Endless track for a small indoor robot, two a robot, 20,000 a year. There is no tensioner, so it must stay on by itself and still go on by hand.

It runs round two end wheels of 30 mm diameter and 20 mm width, with axles 90 mm apart. A narrower middle wheel supports only the outer lane, the outermost 8.4 mm.

Both end wheels have a central groove 3.2 mm wide, with edges chamfered 0.5 mm. In the rear one stand 12 drive teeth: root radius 12.2 mm, tip radius 14.7, 4.2 mm long at the root and 3.4 at the tip.

The floor is 17.8 mm below the axles. On the robot's side, the frame's edge is 11.5 mm from the track's centreline.

The drive pulls 3.7 N at its rating. In bends the track is dragged sideways over smooth board, where it should grip but not come off.

Staying on without a tensioner means the track has to be its own spring, so I mould it in TPE as a closed loop, 4.4 mm short in 271 mm. To carry 3.7 N the slack run needs about half of that as pretension. I expect a little over 2 N from this stretch, to be tested.

The 17.8 mm to the floor leaves 2.8 mm outside the wheels: a 1.2 mm band and ribs 1.6 mm high. The track is 20.2 mm wide and clears the frame's edge by 1.4 mm.

Inside, 34 lugs at 8 mm pitch both drive and guide. They are 2.1 mm high, so they stop 0.7 mm short of the tooth roots. They taper from 2.6 to 1.6 mm in width, so a lug that arrives a little off centre still finds the groove. The taper doesn't hold it there: the flanks lean 12°, so a sideways push lifts the lug with about a fifth of its force. The pretension has to hold it down against that, so the test must include bends on smooth board.

Outside are 68 ribs, with fine ridges on the pads between them. Every second pad has two small windows. Slides form the outside, and the soft loop strips off the core.

CAD program (CadQuery, mm):

```python
"""Track."""

import math
import cadquery as cq

SIDES = (-1, 1)  # left, right
WHEEL_D = 30
WHEEL_PITCH = 45
TRACK_W = 20.2
BAND = 1.2
TRACK_STRETCH = 1.1  # moulded so much short at each end, 1.6 % of the loop; after the bearings' play 2.3 N stay in each run
TRACK_HALF = WHEEL_PITCH - TRACK_STRETCH
RIBS, RIB_H, RIB_ROOT, RIB_TIP = 68, 1.6, 1.2, 0.8
WINDOW_L, WINDOW_W, WINDOW_Y = 2.4, 1.4, 7.2  # in every second pad
RIDGE_W, RIDGE_H = 0.7, 0.25  # the fine tread on the pads
LONG_RIDGES, LONG_RIDGE_L, LONG_RIDGE_PITCH = 9, 2.2, 1.2  # between the windows
RIDGE_PAIRS, SHORT_RIDGE_L, PAIR_PITCH, PAIR_GAP = 4, 1.4, 3.2, 1  # on the other pads
LUG_W, LUG_TIP_W, LUG_H, LUG_ROOT, LUG_TIP = 2.6, 1.6, 2.1, 3.4, 1.8  # a guide and drive lug under every second pad, tapered both ways
LUGS, SPROCKET_TEETH = RIBS // 2, 12
LUG_PITCH = 4 * TRACK_HALF / (LUGS - SPROCKET_TEETH)
PITCH_R = SPROCKET_TEETH * LUG_PITCH / (2 * math.pi)


def turn(angle):
    return cq.Location((0, 0, 0), (0, 0, 1), angle)


def track_place(run):
    """A place on the inside of the track, run along its pitch line from over the front axle; y points outward."""
    straight, half_turn = 2 * TRACK_HALF, math.pi * PITCH_R
    laps, run = divmod(run, straight + half_turn)
    turned = math.degrees(max(run - straight, 0) / PITCH_R)
    return (
        turn(180 * laps)
        * cq.Location((min(run, straight) - TRACK_HALF, 0, 0))
        * turn(-turned)
        * cq.Location((0, WHEEL_D / 2, 0))
    )


RIB_PLACES = [track_place(k * LUG_PITCH / 2) for k in range(RIBS)]
LUG_PLACES = [track_place((k + 0.75) * LUG_PITCH) for k in range(LUGS)]
PLAIN_PLACES = [track_place((k + 0.25) * LUG_PITCH) for k in range(LUGS)]


def placed(body, places):
    """Copies of the body at those places."""
    return cq.Workplane("XY").newObject([body.val().moved(place) for place in places])


def track_band():
    """The ribbed loop, without its lugs and windows."""
    base = cq.Workplane("XY", origin=(0, 0, -TRACK_W / 2))
    outer, inner = WHEEL_D + 2 * BAND, WHEEL_D
    band = (
        base.slot2D(2 * TRACK_HALF + outer, outer)
        .extrude(TRACK_W)
        .cut(base.slot2D(2 * TRACK_HALF + inner, inner).extrude(TRACK_W))
    )
    rib = (
        cq.Workplane("XY", origin=(0, 0, -TRACK_W / 2))
        .polyline([
            (-RIB_ROOT / 2, BAND - 0.1),
            (RIB_ROOT / 2, BAND - 0.1),
            (RIB_TIP / 2, BAND + RIB_H),
            (-RIB_TIP / 2, BAND + RIB_H),
        ])
        .close()
        .extrude(TRACK_W)
    )
    return band.union(placed(rib, RIB_PLACES))


def track_lug():
    return (
        cq.Workplane("XZ", origin=(0, 0.2, 0))
        .rect(LUG_ROOT, LUG_W)
        .workplane(offset=0.2 + LUG_H)
        .rect(LUG_TIP, LUG_TIP_W)
        .loft()
    )


def tread_ridges(length, across):
    """The ridges of one pad, at those places across it."""
    ridges = cq.Workplane("YZ", origin=(-length / 2, 0, 0))
    for z in across:
        ridges = ridges.polyline([
            (BAND - 0.1, z - RIDGE_W / 2),
            (BAND + RIDGE_H, z),
            (BAND - 0.1, z + RIDGE_W / 2),
        ]).close()
    return ridges.extrude(length)


def row(count, pitch):
    return [(k - (count - 1) / 2) * pitch for k in range(count)]


lug, long_ridges = track_lug(), tread_ridges(LONG_RIDGE_L, row(LONG_RIDGES, LONG_RIDGE_PITCH))
short_ridges = tread_ridges(SHORT_RIDGE_L, [pair + z for pair in row(RIDGE_PAIRS, PAIR_PITCH) for z in row(2, PAIR_GAP)])
windows = (
    cq.Workplane("XZ", origin=(0, BAND / 2, 0))
    .pushPoints([(0, side * WINDOW_Y) for side in SIDES])
    .box(WINDOW_L, WINDOW_W, BAND + 0.6)
)

result = (
    track_band()
    .cut(placed(windows, LUG_PLACES))
    .union(placed(lug, LUG_PLACES))
    .union(placed(long_ridges, LUG_PLACES))
    .union(placed(short_ridges, PLAIN_PLACES))
)
```
